Behind this panel are the lift and electrics of a pipetting machine; in front of it liquid gets spilled and wiped up with ethanol. Heights are from the base's top and x from the middle, in mm. The housing's inner faces are 193 apart. Two arms, 8 thick at x = ±75, pass through and sweep heights 153 to 342; their front ends are 165.5 tall, and the panel has to go on over them. A shelf edge from 346 to 356 closes the top, with M3 threads at (±55, 351) and a forward tongue 62 wide with root radii of 6.5. Side ribs have M3 threads at (±91.5, 32) and (±91.5, 300). Cables leave at (0, 28) through a grommet for a 14 mm hole in 1.5 mm sheet. No load but a wiping hand. 300 a year.

The openings should be as small as the arms allow. Each slot is 10 mm wide, 1 mm more than the arm on either side, and 201 mm long, from height 148 to 349. That covers the sweep; with the slot's round ends, the arm's corners keep 3 mm below and 5 mm above. It also lets the 165.5 mm front ends through, so the panel can be fitted after the arms.

The grommet sets the sheet at 1.5 mm. The panel is flat, so a laser cuts all of it in one go and nothing is bent. Steel DC01 is powder coated against ethanol and splashes.

It measures 192.4 x 355.4 mm, which leaves a 0.3 mm seam at each side. The top edge has a notch 77 mm wide: the tongue's 62 mm, both root radii and 1 mm of room at each side. Six M3 screws hold it to ribs and shelf.

The part in OpenSCAD (millimetres):

```openscad
// Column face. z = 0 is the bench, 30 mm below the base's top.

$fn = 96;

CLEAR_M3 = 3.4;
SHEET = 1.5;
FOOT_H = 18;
BASE_T = 12;
BASE_TOP = FOOT_H + BASE_T;
BODY_W = 196;
SEAM = 0.3;
INNER_W = BODY_W - 2 * SHEET;
ARM_X = 75;
SLOT_W = 10;
SLOT_Z = [178, 379];
GROMMET_D = 14;
GROMMET_Z = 58;
FRAME_TOP = 376;
RIB_T = 10;
SHELF_T = 10;
RIB_X = (INNER_W - RIB_T) / 2;
PANEL_SCREWS = [for (x = [-RIB_X, RIB_X], z = [62, 330]) [x, z]];
SHELF_TOP = FRAME_TOP + SHELF_T;
SHELF_EDGE_SCREWS = [for (x = [-55, 55]) [x, FRAME_TOP + SHELF_T / 2]];
TONGUE_W = 62;
TONGUE_R = 6.5;

low = BASE_TOP + SEAM;
high = SHELF_TOP - SEAM;

module drill(places, d) {
    for (p = places)
        translate(p) circle(d = d);
}

module arm_slot() {
    hull()
        for (z = [SLOT_Z[0] + SLOT_W / 2, SLOT_Z[1] - SLOT_W / 2])
            translate([0, z]) circle(d = SLOT_W);
}

module rounded_rectangle(w, h, r) {
    offset(r = r) square([w - 2 * r, h - 2 * r], center = true);
}

// The face as seen from the front, x across and z up
module panel_profile() {
    difference() {
        translate([0, (low + high) / 2])
            square([INNER_W - 2 * SEAM, high - low], center = true);
        for (x = [-ARM_X, ARM_X])
            translate([x, 0]) arm_slot();
        translate([0, high])
            rounded_rectangle(TONGUE_W + 2 * TONGUE_R + 2, 2 * SHELF_T + 1, 0.5);  // for the shelf's tongue
        drill(concat(PANEL_SCREWS, SHELF_EDGE_SCREWS), CLEAR_M3);
        drill([[0, GROMMET_Z]], GROMMET_D);
    }
}

module panel() {
    translate([0, SHEET, 0])
        rotate([90, 0, 0])
            linear_extrude(height = SHEET)
                panel_profile();
}

panel();
```
